Six thin silicone leads cross a bending joint in a prosthetic thumb. On each side of the joint they have to be held, so that only the slack loop between moves and nothing pulls at the motor. Bundled, they are 2.15 mm thick and lie straight on a flat aluminium face. An M2 thread is ready in that face, 4.2 mm to one side of the bundle's centre line, for a pan-head screw with a 4 mm head. A rubber skin passes over it, so stay under 5 mm high and leave nothing sharp. Two per hand, 400 a year. It's fitted after the leads are in place.

The leads are already lying there, so the clip must go over them from above: an arch with an open underside and a foot for the one screw. The channel is 2.15 mm wide, like the bundle, but only 1.7 mm high. That squeezes the soft leads by a fifth against the aluminium, without cutting into them. A channel as high as the bundle would keep the leads in place but not grip them: with no squeeze, a pull on the loop could slide them through and reach the motor.

The arch has a 1 mm wall and stands 2.7 mm high, well under the skin. It is 4.4 mm long, to spread its grip. The foot is 1 mm thick and rounded round a 2.4 mm hole, whose play lets the clip settle on the bundle. The screw's head just clears the arch.

At 400 a year a mould isn't worth it. PA12 printed from powder is tough enough at 1 mm, and tumbling takes the edges off.

CAD program (FreeCAD, mm):

```python
"""Lead clip. Clamps the thumb motor's lead, which runs along X, on each side of the flexion joint."""

import FreeCAD as App
import Part
from FreeCAD import Vector

X, Y, Z = Vector(1, 0, 0), Vector(0, 1, 0), Vector(0, 0, 1)
CLEARANCE = {2: 2.2, 2.5: 2.7, 3: 3.4}
BUNDLE_D, CLIP_WIDTH, CLIP_T, CLIP_SCREW = 2.15, 4.4, 1, 4.2
SQUEEZE = 0.45  # the channel is so much lower than the bundle, to grip it


def arch(radius, height, across, up):
    """The face of an arch that stands on the origin: straight sides up to height, then a half circle."""
    a, b = across * -radius, across * radius
    c, d = b + up * height, a + up * height
    top = up * (height + radius)
    return Part.Face(Part.Wire([
        Part.LineSegment(a, b).toShape(),
        Part.LineSegment(b, c).toShape(),
        Part.Arc(c, top, d).toShape(),
        Part.LineSegment(d, a).toShape(),
    ]))


def prism(face, way, start, end):
    """A face extruded along way, from start to end."""
    return face.translated(way * start).extrude(way * (end - start))


r, outer = BUNDLE_D / 2, BUNDLE_D / 2 + CLIP_T
clip = prism(arch(CLIP_WIDTH / 2, CLIP_SCREW, X, Y), Z, 0, CLIP_T)
clip = clip.fuse(prism(arch(outer, r - SQUEEZE, Y, Z), X, -CLIP_WIDTH / 2, CLIP_WIDTH / 2)).removeSplitter()
clip = clip.cut(prism(arch(r, r - SQUEEZE, Y, Z), X, -CLIP_WIDTH, CLIP_WIDTH))
clip = clip.cut(Part.makeCylinder(CLEARANCE[2] / 2 + 0.1, CLIP_T, Vector(0, CLIP_SCREW, 0)))

result = clip.removeSplitter()
Part.show(result)
```
